Plugs on a moving robot arm work loose when their leads are tugged. Design the piece that shuts them in and takes the pull.

Measure from the drive's axis, at mid-height of its two sockets. The plugs sit side by side with centres at ±6.8 mm. Each is 13 mm wide and 5.2 mm high, and its back lies 32 mm from the axis. A flat rubber lead, 8 x 2 mm, leaves each one straight outward, and may not bend tighter than 6 mm at its centreline. The plugs are moulded on and are already in place when your piece is fitted.

It screws to a ring round the drive, on one side of the sockets. The ring's outer radius is 31.5 mm in half the places and 31 mm in the rest. Two M2 threads lie in it at ±4.5 mm, 8 mm from socket mid-height. On the other side, a foot plate begins 9 mm away. Dry indoor use; 480 a year.

The leads can't be threaded through, because their plugs are moulded on. So each grip is a slot open at the side, and the lead is slid in past a lip that narrows the slot to 1.1 mm. The slot itself is 1.7 mm, which pinches the 2 mm lead by 0.3 mm.

Its outer mouth flares on a 5.15 mm radius, so the centreline of a lead that lies on it keeps its 6 mm. The flare is 3.5 mm deep, which guides the lead through 43° up or down. Pulled further round, the lead bends over the mouth's edge, tighter than 6 mm, so it must be laid with enough slack to leave within 43° of straight.

The block is 29 x 10 x 6.4 mm and stands 0.6 mm behind the plugs on the larger ring, 0.1 mm on the smaller. A strap 16 mm wide, hollowed to 31.5 mm radius, lies on the ring and takes two countersunk M2 screws. Strap and block overlap directly and meet in a square inside corner; the slope in the program lies wholly inside the strap and adds nothing here.

Slots, lips and flares cross in several directions, so I print it in PA12 powder, which also lets the jaws spring a little as the lead is pushed in. The lips themselves are ridges 0.3 mm high on jaws about 4 mm thick and don't bend, so the lead's rubber must squeeze too.

CAD program (FreeCAD, mm):

```python
"""Ring keeper."""

import math
import FreeCAD as App
import Part
from FreeCAD import Vector

CLEAR = {2: 2.4, 2.2: 2.6, 3: 3.4, 4: 4.5, 5: 5.5, 6: 6.6}
SUNK_HEAD = 2.24
SOCKET_Y = 6.8
SOCKET_FLOOR = 19
PLUG_L = 13
PLUG_H = 5.2
CORE_D, CORES, BEND, LEAD_GRIP = 2, 4, 6, 1.7  # every grip is narrower than the lead, and pinches its insulation
LEAD_W, PLUG_BACK = CORES * CORE_D, SOCKET_FLOOR + PLUG_L
KEEPER_W = 29
KEEPER_H = 10
KEEPER_T = 6.4
KEEPER_FLARE = 3.5
KEEPER_STRAP = 16
KEEPER_SCREW_Y = 4.5
KEEPER_EDGE = 2.8
RING_KEEPER = (31.5, 34.8, 8, 0.6)
CLIP_LIP = 0.3
X = Vector(1, 0, 0)


def countersink(spots, into, size, depth):
    mouth, diameter = SUNK_HEAD * size, CLEAR[size]
    tools = []
    for s in spots:
        tools.append(Part.makeCylinder(diameter / 2, depth, s, into))
        tools.append(Part.makeCone(mouth / 2, diameter / 2, (mouth - diameter) / 2, s, into))
    return tools


def block(x0, x1, y0, y1, z0, z1):
    corner = Vector(min(x0, x1), min(y0, y1), min(z0, z1))
    return Part.makeBox(abs(x1 - x0), abs(y1 - y0), abs(z1 - z0), corner)


def keeper_screws(keeper):
    """At their heads."""
    return [Vector(keeper[1], s * KEEPER_SCREW_Y, -keeper[2]) for s in (-1, 1)]


def flared_grip(length, flare):
    """A grip along x about the origin, whose mouth opens on the lead's least bend."""
    r, half = BEND - LEAD_GRIP / 2, LEAD_GRIP / 2
    start, end = length / 2 - flare, length / 2
    turn = math.asin(flare / r)

    def bend(angle, k):
        return Vector(start + r * math.sin(angle), 0, k * (r + half - r * math.cos(angle)))

    low, high = Vector(-length / 2, 0, -half), Vector(-length / 2, 0, half)
    edges = [
        Part.LineSegment(low, bend(0, -1)).toShape(),
        Part.Arc(bend(0, -1), bend(turn / 2, -1), bend(turn, -1)).toShape(),
        Part.LineSegment(bend(turn, -1), bend(turn, 1)).toShape(),
        Part.Arc(bend(turn, 1), bend(turn / 2, 1), bend(0, 1)).toShape(),
        Part.LineSegment(bend(0, 1), high).toShape(),
        Part.LineSegment(high, low).toShape(),
    ]
    return Part.Face(Part.Wire(edges))


def plug_keeper(keeper):
    """It shuts an actuator's plugs in, and grips their leads, which are slid in from the sides past a lip."""
    seat, face, screws, room = keeper
    back, inner = PLUG_BACK + room, SOCKET_Y - LEAD_W / 2 - 0.2

    body = block(back, back + KEEPER_T, -KEEPER_W / 2, KEEPER_W / 2, -KEEPER_H / 2, KEEPER_H / 2)
    upright = [e for e in body.Edges if e.BoundBox.ZLength > KEEPER_H / 2]
    body = body.makeFillet(1.5, upright)

    y, z = KEEPER_STRAP / 2, -screws - KEEPER_EDGE
    x = math.sqrt(seat ** 2 - y ** 2)
    strap = Part.Face(Part.Wire([
        Part.LineSegment(Vector(x, -y, z), Vector(face, -y, z)).toShape(),
        Part.LineSegment(Vector(face, -y, z), Vector(face, y, z)).toShape(),
        Part.LineSegment(Vector(face, y, z), Vector(x, y, z)).toShape(),
        Part.Arc(Vector(x, y, z), Vector(seat, 0, z), Vector(x, -y, z)).toShape(),
    ])).extrude(Vector(0, 0, screws + KEEPER_EDGE - PLUG_H / 2 - 0.4))
    part = body.fuse(strap).removeSplitter()

    grip = flared_grip(KEEPER_T, KEEPER_FLARE)
    slots, lips = [], []
    for s in (-1, 1):
        mouth = grip.translated(Vector(back + KEEPER_T / 2, s * inner, 0))
        slots.append(mouth.extrude(Vector(0, s * (KEEPER_W / 2 - inner), 0)))
        for k in (-1, 1):
            lips.append(block(back, back + KEEPER_T - KEEPER_FLARE,
                              s * (2 * SOCKET_Y - inner), s * (2 * SOCKET_Y - inner + 1.5),
                              k * (LEAD_GRIP / 2 - CLIP_LIP), k * LEAD_GRIP))
    part = part.cut(slots).multiFuse(lips).removeSplitter()
    return part.cut(countersink(keeper_screws(keeper), -X, 2, face - seat + 2)).removeSplitter()


result = plug_keeper(RING_KEEPER)
Part.show(result)
```
